We need a hobby servo's upper housing, 200,000 a year. It covers the gears and fixes the servo to its frame. Sizes in mm; x from the middle, z from the table. The body below ends at z 27.0, 40.9×19.9, which is also the frame's face; frame holes ø4.3 on 48.5×10. Steel gear pins, ø1.5: at x 1.0, top 36.8, gear face 34.2 inside a ø9.4 dish, rim ø14.8 to 35.4; at x 10, top 36.6, gear face 35.4. Their distance scatters by ±0.08 between housings. Output at x -10.4: ø17.1 wheel up to z 31.8, ø6.1 shaft in a ø9.1×1.9 bushing from z 36.0, carrying 70 N. The gear's tab, 2.4 wide, radius 7.4, top 35.7, must stop at ±105° from -x under 0.37 N m. Body's dowel slots, 1.57 wide, 3.5 deep: (15.2, 8.25), (-5.1, 8.25). Four ø2 screws at ±18.2, ±7.7 reach 33.7. Label 10×16 at x 7.8.

The two pins decide the inside. The one at x 1.0 enters a round socket of 1.52 mm, the only close round fit between the two housings. The other enters a slot of the same width, 0.15 mm longer and pointing at the first, which absorbs the ±0.08 mm scatter while its flanks still take the tooth force. Dowels 3.3 mm long find the body before the pins do.

ABS is tough enough for the mounting lugs, which are 2.4 mm thick with a ridge running into each end wall. Walls are 1.1 mm at the joint.

At the stops the tab pushes with about 370 / 6 = 62 N. Each rib is 1.6 mm thick, 1.2 mm more from radius 6.8 outward, and runs into the side wall.

The bushing is pressed into a 9.0 mm seat that ends in a shoulder. The screws reach 6.7 mm into 1.65 mm pilots and cut their own thread there. The mould parts at the lugs' underside, so the frame's face is flat and free of draft.

The model, in build123d:

```python
"""Top case."""

import functools
import math
from build123d import *

OUT_X = -10.4
OUTPUT_CENTRES, PIN_CENTRES = 11.4, 9.0
LONG_PIN_X = OUT_X + OUTPUT_CENTRES
SHORT_PIN_X = LONG_PIN_X + PIN_CENTRES              # the motor stands under the short pin
TRAVEL, OVERRUN = 90, 15                            # commanded to each side; on to the hard stop, 5 short of the potentiometer's end
CASE_L, CASE_W, CASE_H, CASE_R = 41.3, 20.3, 38.7, 1.2     # at the lower seam, where it is widest
BASE_Z, LOW_SEAM_Z, TOP_SEAM_Z = 0.4, 5.8, 27.0
BOSS_Z = BASE_Z + CASE_H
DRAFT, DEEP_DRAFT, SHUT_OFF = 1.0, 0.55, 3.0
LEAN = (TOP_SEAM_Z - LOW_SEAM_Z) * math.tan(math.radians(DEEP_DRAFT))     # of each wall, from seam to seam
TOP_WALL = 1.1
DOWEL_D = 1.5
DOWEL_L = 3.3
END_DOWEL_X, SIDE_DOWEL_X, DOWEL_Y = 15.2, -5.1, 8.25
EDGE_R, BLEND_R, INNER_R, LEAD_IN = 0.2, 0.14, 0.4, 0.3
SCREW_X, SCREW_Y, POST_R = 18.2, 7.7, 2.1
SCREW_PILOT_D = 1.65
SHOULDER_Z, SHOULDER_L, SHOULDER_W = 34.85, 40.4, 19.75
STEP_Z, STEP_L, STEP_W, STEP_R = 35.35, 39.3, 18.8, 0.6
DECK_Z, DECK_W, DECK_R, DECK_END_X = 37.3, 18.1, 9.75, 14.05
FRAME_Z, FRAME_X, FRAME_R = 37.6, 1.3, 0.5
LABEL_X = 7.8
LABEL_L = 10.0
LABEL_W = 16.0
LABEL_PLAY = 0.1
BULGE_R, BULGE_Z = 6.2, 37.0
PIN_PAD_R = 2.1
GATE_MARK, GATE_MARK_D, GATE_MARK_DEPTH = (-2.0, 6.9), 2.4, 0.1     # only a dimple here: the mould is gated at a lug's tip
RING_D, RING_Z, BOSS_D, SHAFT_HOLE_D = 13.2, 38.6, 11.0, 6.6
LUG_SPAN, LUG_W, LUG_T, LUG_R, LUG_DRAFT = 54.4, 19.0, 2.4, 1.4, 2.0
HOLE_PITCH_L, HOLE_PITCH_W, HOLE_D, SLOT_W = 48.5, 10.0, 4.3, 2.6     # standard servo mounting pattern
RIB_W, RIB_H, RIB_R, RIB_END_X = 1.9, 1.45, 0.45, 26.3
CEILING_Z = DECK_Z - TOP_WALL
PIN_BOSS_D, SHORT_BOSS_D = 3.6, 2.8                 # the short pin's upper boss keeps clear of gear 3
PIN_SLOT = 0.15                                     # the short pin's socket is a slot, which takes up the scatter of the two cases
STOP_W, STOP_R0, STOP_R1, STOP_Z = 1.6, 4.6, 10.5, 33.0     # the two stop ribs, which run into the walls
BRACE_R, BRACE_L = 6.8, 1.2                         # from this radius outward each is so much thicker
DOWEL_RIB_W = 2.0
FLOOR_Z, FLOOR_T = 23.2, 1.2                        # gear floor
UNDER_Z = FLOOR_Z - FLOOR_T
HOOD_ROOF_Z = 26.4
PIN_D, LONG_PIN_L, SHORT_PIN_L = 1.5, 14.8, 10      # needle rollers
LONG_PIN_Z, SHORT_PIN_Z, PIN_END_PLAY = UNDER_Z, HOOD_ROOF_Z + 0.2, 0.2     # where they are pressed down to
PIN_SLIP = 0.02
END_PLAY, FLOOR_GAP, GEAR_GAP = 0.2, 0.4, 0.5       # of each column; under gear 1; between wheels that pass each other
GEAR_1_FACE, GEAR_2_FACE, OUTPUT_FACE, GEAR_3_FACE = 1.0, 1.9, 4.3, 3.1     # the wheels, from the floor up
GEAR_1_Z = FLOOR_Z + FLOOR_GAP
GEAR_2_Z = GEAR_1_Z + GEAR_1_FACE + GEAR_GAP
GEAR_3_Z = OUTPUT_Z = GEAR_2_Z + GEAR_2_FACE + GEAR_GAP
GEAR_3_H = OUTPUT_FACE + GEAR_GAP + GEAR_3_FACE
GEAR_2_H = GEAR_3_Z + GEAR_3_H - GEAR_2_Z
BORE_LEAD_IN = 0.2                                  # where a pinion's roots or a short socket leave no room for more
GEAR_3_DISH = 1.2
BUSH_Z = CEILING_Z - 0.2                            # the bushing stands proud of the ceiling
TAB_W = 2.4
BUSH_D = 9.0
BUSH_H = 1.9
UP = (Align.CENTER, Align.CENTER, Align.MIN)
DOWN = (Align.CENTER, Align.CENTER, Align.MAX)
SCREWS = [(sx * SCREW_X, sy * SCREW_Y) for sx in (-1, 1) for sy in (-1, 1)]


def level(z):
    return Plane.XY.offset(z)


def room_plan(z, inset, post_r=POST_R):
    """The room inside the walls, less the four corner posts."""
    with BuildSketch(level(z)) as plan:
        Rectangle(CASE_L - 2 * inset, CASE_W - 2 * inset)
        with GridLocations(2 * (SCREW_X + post_r), 2 * (SCREW_Y + post_r), 2, 2):
            RectangleRounded(4 * post_r, 4 * post_r, post_r, mode=Mode.SUBTRACT)
    return plan.sketch


def dowel_plan(z, w, longer=0.0):
    """Pads w wide round both dowels. They run into the wall, and the one at the end into the corner post as well."""
    with BuildSketch(level(z)) as plan:
        for x0, x1 in ((SIDE_DOWEL_X - longer / 2, SIDE_DOWEL_X + longer / 2), (END_DOWEL_X, SCREW_X)):
            with Locations(((x0 + x1) / 2, DOWEL_Y - w / 2)):
                RectangleRounded(x1 - x0 + w, 3 * w, w / 2 - 0.05, align=(Align.CENTER, Align.MIN))
    return plan.sketch


def disc(z, d, *places):
    with BuildSketch(level(z)) as plan:
        with Locations(*(places or [(0, 0)])):
            Circle(d / 2)
    return plan.sketch


def panel(z, x, length, width, r):
    with BuildSketch(level(z)) as plan:
        with Locations((x, 0)):
            RectangleRounded(length, width, r)
    return plan.sketch


def lead_in(x, y, z, d, way, size=LEAD_IN):
    """The chamfer at the mouth of a hole of diameter d, which runs from z up (way 1) or down (-1)."""
    with BuildPart() as cone:
        with Locations(Location((x, y, z), (0 if way > 0 else 180, 0, 0))):
            Cone(d / 2 + size, d / 2 - 0.05, size + 0.05, align=UP)
    return cone.part


def drafted(plan, height, angle=DRAFT):
    """A level plan drawn up (or down) by height, with sides that lean in by angle."""
    solids = []
    for face in plan.faces():
        with BuildPart() as prism:
            extrude(face, height, dir=(0, 0, 1))
            draft(prism.faces().filter_by(Plane.XY, reverse=True), Plane(face.center(), z_dir=(0, 0, height)), angle)
        solids.append(prism.part)
    return solids


def peg(x, y, z, d, length):
    """A peg that hangs from z, with a lead-in at its tip."""
    with BuildPart() as pin:
        with Locations((x, y, z)):
            Cylinder(d / 2, length, align=DOWN)
        chamfer(pin.faces().sort_by(Axis.Z)[0].edges(), LEAD_IN)
    return pin.part


def crowned(plan, height, angle=DRAFT, r=EDGE_R):
    """A drafted pad, or pocket, whose far edge is rounded."""
    with BuildPart() as pad:
        add(drafted(plan, height, angle))
        fillet(pad.faces().sort_by(Axis.Z)[-1 if height > 0 else 0].edges(), r)
    return pad.part


def rim(builder, z, d):
    """The round edges of diameter d at the height z."""
    return [e for e in builder.edges().filter_by(GeomType.CIRCLE) if abs(e.arc_center.Z - z) < 0.01 and abs(2 * e.radius - d) < 0.05]


def foot_edges(builder, z):
    """The edges round what stands on the level face at the height z."""
    return builder.faces().filter_by(Plane.XY).filter_by_position(Axis.Z, z - 0.01, z + 0.01)[0].inner_wires()[0].edges()


def deck_plan(z, inset=0.0):
    with BuildSketch(level(z)) as plan:
        with Locations((OUT_X, 0)):
            Circle(DECK_R - inset)
            RectangleRounded(DECK_END_X - OUT_X - inset, DECK_W - 2 * inset, FRAME_R, align=(Align.MIN, Align.CENTER))
        fillet(plan.vertices().filter_by_position(Axis.X, OUT_X + 1, 0), 1.0)
    return plan.sketch


def deck():
    """Deck, bulge over gear 2 and label frame, with a blend at their foot wherever it lies on the flat of the step."""
    foot = SHOULDER_Z - 0.5
    with BuildPart() as pads:
        add(crowned(deck_plan(foot), DECK_Z - foot))
        add(crowned(disc(foot, 2 * BULGE_R, (SHORT_PIN_X, 0)), BULGE_Z - foot))
        add(crowned(panel(foot, (FRAME_X + DECK_END_X) / 2, DECK_END_X - FRAME_X, DECK_W, FRAME_R), FRAME_Z - foot))
    with BuildPart() as blend:
        add(pads.part)
        extrude(panel(STEP_Z, 0, LUG_SPAN, 2 * CASE_W, STEP_R), -EDGE_R)
        fillet(foot_edges(blend, STEP_Z), BLEND_R)
        add(drafted(panel(STEP_Z - EDGE_R, 0, STEP_L - 2 * EDGE_R, STEP_W - 2 * EDGE_R, STEP_R - EDGE_R), 2 * EDGE_R, SHUT_OFF), mode=Mode.INTERSECT)
    return [pads.part, blend.part]


def lug_plate():
    """Both mounting lugs, as one plate that the top case's room is cut from."""
    with BuildPart() as lugs:
        with BuildSketch(level(TOP_SEAM_Z)):
            RectangleRounded(LUG_SPAN, LUG_W, LUG_R)
            with GridLocations(HOLE_PITCH_L, HOLE_PITCH_W, 2, 2):
                Circle(HOLE_D / 2, mode=Mode.SUBTRACT)
            with GridLocations(LUG_SPAN, HOLE_PITCH_W, 2, 2):
                Rectangle(LUG_SPAN - HOLE_PITCH_L, SLOT_W, mode=Mode.SUBTRACT)
        extrude(amount=LUG_T)
        draft(lugs.faces().filter_by(Plane.XY, reverse=True), level(TOP_SEAM_Z), LUG_DRAFT)
        fillet(lugs.faces().sort_by(Axis.Z)[-1].edges(), EDGE_R)
    return lugs.part


def lug_rib():
    """The gusset on the lug at +x: a round-backed ridge that sinks into the lug."""
    root_x = SHOULDER_L / 2 - 0.2
    with BuildPart() as rib:
        with BuildSketch(Plane.YZ.offset(root_x)) as section:
            with Locations((0, TOP_SEAM_Z + LUG_T - 0.1)):
                Trapezoid(RIB_W, RIB_H + 0.1, 72, align=(Align.CENTER, Align.MIN))
            fillet(section.vertices().group_by(Axis.Y)[-1], RIB_R)
        slope = Vector(RIB_END_X - root_x, 0, -RIB_H)
        extrude(amount=slope.length + 0.2, dir=slope.normalized())
    return rib.part


def gear_room():
    """The room in the top case, less the stop ribs and the ribs that carry the dowels."""
    shoulder_under = STEP_Z - TOP_WALL
    deck_under = shoulder_under - 2 * INNER_R
    with BuildPart() as room:
        add(crowned(room_plan(TOP_SEAM_Z, LEAN + TOP_WALL), shoulder_under - TOP_SEAM_Z, DEEP_DRAFT, INNER_R))
        add(crowned(deck_plan(deck_under, TOP_WALL), CEILING_Z - deck_under, r=INNER_R))
        add(crowned(disc(shoulder_under, 2 * (BULGE_R - TOP_WALL), (SHORT_PIN_X, 0)), BULGE_Z - STEP_Z, r=INNER_R))
        with BuildSketch(level(CEILING_Z), mode=Mode.PRIVATE) as stops:
            for side in (1, -1):
                with Locations(Location((OUT_X, 0), 180 + side * (TRAVEL + OVERRUN))):
                    with Locations(((STOP_R0 + STOP_R1) / 2, side * (TAB_W + STOP_W) / 2)):
                        Rectangle(STOP_R1 - STOP_R0, STOP_W)
                    with Locations(((BRACE_R + STOP_R1) / 2, side * (TAB_W + STOP_W + BRACE_L) / 2)):
                        Rectangle(STOP_R1 - BRACE_R, STOP_W + BRACE_L)
        add(drafted(stops.sketch, STOP_Z - CEILING_Z, DEEP_DRAFT), mode=Mode.SUBTRACT)
        add(drafted(dowel_plan(CEILING_Z, DOWEL_RIB_W), TOP_SEAM_Z - CEILING_Z, DEEP_DRAFT), mode=Mode.SUBTRACT)
    return room.part


@functools.cache
def make_top_case():
    seam_l, seam_w = CASE_L - 2 * LEAN, CASE_W - 2 * LEAN
    with BuildPart() as top:
        # Walls, shoulder and its step
        with BuildSketch(level(TOP_SEAM_Z)):
            Rectangle(seam_l, seam_w)
        with BuildSketch(level(SHOULDER_Z)):
            Rectangle(SHOULDER_L, SHOULDER_W)
        loft(ruled=True)
        fillet([e for e in top.edges() if e.bounding_box().size.Z > 1], CASE_R - LEAN)
        fillet(top.faces().sort_by(Axis.Z)[-1].edges(), EDGE_R)
        add(crowned(panel(SHOULDER_Z, 0, STEP_L, STEP_W, STEP_R), STEP_Z - SHOULDER_Z))
        fillet(foot_edges(top, SHOULDER_Z), BLEND_R)
        # Deck, the pad over the long pin, and the label's recess
        add(deck())
        add(crowned(disc(CEILING_Z, 2 * PIN_PAD_R, (LONG_PIN_X, 0)), FRAME_Z - CEILING_Z))
        add(drafted(panel(DECK_Z, LABEL_X, LABEL_L + 2 * LABEL_PLAY, LABEL_W + 2 * LABEL_PLAY, 0.3), 1, -SHUT_OFF), mode=Mode.SUBTRACT)
        add(drafted(disc(DECK_Z, GATE_MARK_D, GATE_MARK), -GATE_MARK_DEPTH, 45), mode=Mode.SUBTRACT)
        # Stepped shaft boss
        add(crowned(disc(DECK_Z, RING_D, (OUT_X, 0)), RING_Z - DECK_Z))
        add(crowned(disc(RING_Z, BOSS_D, (OUT_X, 0)), BOSS_Z - RING_Z))
        fillet([*rim(top, DECK_Z, RING_D), *rim(top, RING_Z, BOSS_D)], EDGE_R)
        # Lugs with their gussets, blended into the end walls
        add(lug_plate())
        add([lug_rib(), mirror(lug_rib(), Plane.YZ, mode=Mode.PRIVATE)])
        lug_z = TOP_SEAM_Z + LUG_T
        fillet([e for e in top.edges().filter_by_position(Axis.Z, lug_z - 0.01, lug_z + RIB_H)
                if SHOULDER_L / 2 - 0.1 < abs(e.center().X) < seam_l / 2
                or abs(e.center().Z - lug_z) < 0.01 and abs(e.center().Y) < RIB_W and abs(e.center().X) < RIB_END_X + 0.3], EDGE_R)
        add(gear_room(), mode=Mode.SUBTRACT)
        add([peg(x, DOWEL_Y, TOP_SEAM_Z, DOWEL_D, DOWEL_L) for x in (END_DOWEL_X, SIDE_DOWEL_X)])
        # Seat of the bushing, and the shaft's hole
        with Locations((OUT_X, 0, BUSH_Z)):
            Cylinder(BUSH_D / 2, BUSH_H, align=UP, mode=Mode.SUBTRACT)
            Cylinder(SHAFT_HOLE_D / 2, BOSS_Z, align=UP, mode=Mode.SUBTRACT)
        add(lead_in(OUT_X, 0, CEILING_Z, BUSH_D, 1), mode=Mode.SUBTRACT)
        # The long pin's socket, the one close round fit between the two cases
        mouth = GEAR_3_Z + GEAR_3_H - GEAR_3_DISH + END_PLAY
        add(drafted(disc(CEILING_Z, PIN_BOSS_D, (LONG_PIN_X, 0)), mouth - CEILING_Z))
        extrude(disc(mouth, PIN_D + PIN_SLIP, (LONG_PIN_X, 0)), LONG_PIN_Z + LONG_PIN_L + PIN_END_PLAY - mouth, mode=Mode.SUBTRACT)
        add(lead_in(LONG_PIN_X, 0, mouth, PIN_D + PIN_SLIP, 1), mode=Mode.SUBTRACT)
        # The short pin's slot points at it; its flanks take the tooth force, and its roof shuts the pin in
        mouth = GEAR_2_Z + GEAR_2_H + END_PLAY
        add(drafted(disc(CEILING_Z, SHORT_BOSS_D, (SHORT_PIN_X, 0)), mouth - CEILING_Z))
        with BuildSketch(level(mouth)):
            with Locations((SHORT_PIN_X, 0)):
                SlotCenterToCenter(PIN_SLOT, PIN_D + PIN_SLIP)
        extrude(amount=SHORT_PIN_Z + SHORT_PIN_L + PIN_END_PLAY - mouth, mode=Mode.SUBTRACT)
        chamfer(top.edges(Select.LAST).group_by(Axis.Z)[0], BORE_LEAD_IN)
        # Screw pilots
        add(drafted(disc(TOP_SEAM_Z, SCREW_PILOT_D, *SCREWS), STEP_Z - TOP_WALL - TOP_SEAM_Z, DEEP_DRAFT), mode=Mode.SUBTRACT)
        for x, y in SCREWS:
            add(lead_in(x, y, TOP_SEAM_Z, SCREW_PILOT_D, 1), mode=Mode.SUBTRACT)
    return top.part


result = make_top_case()
```
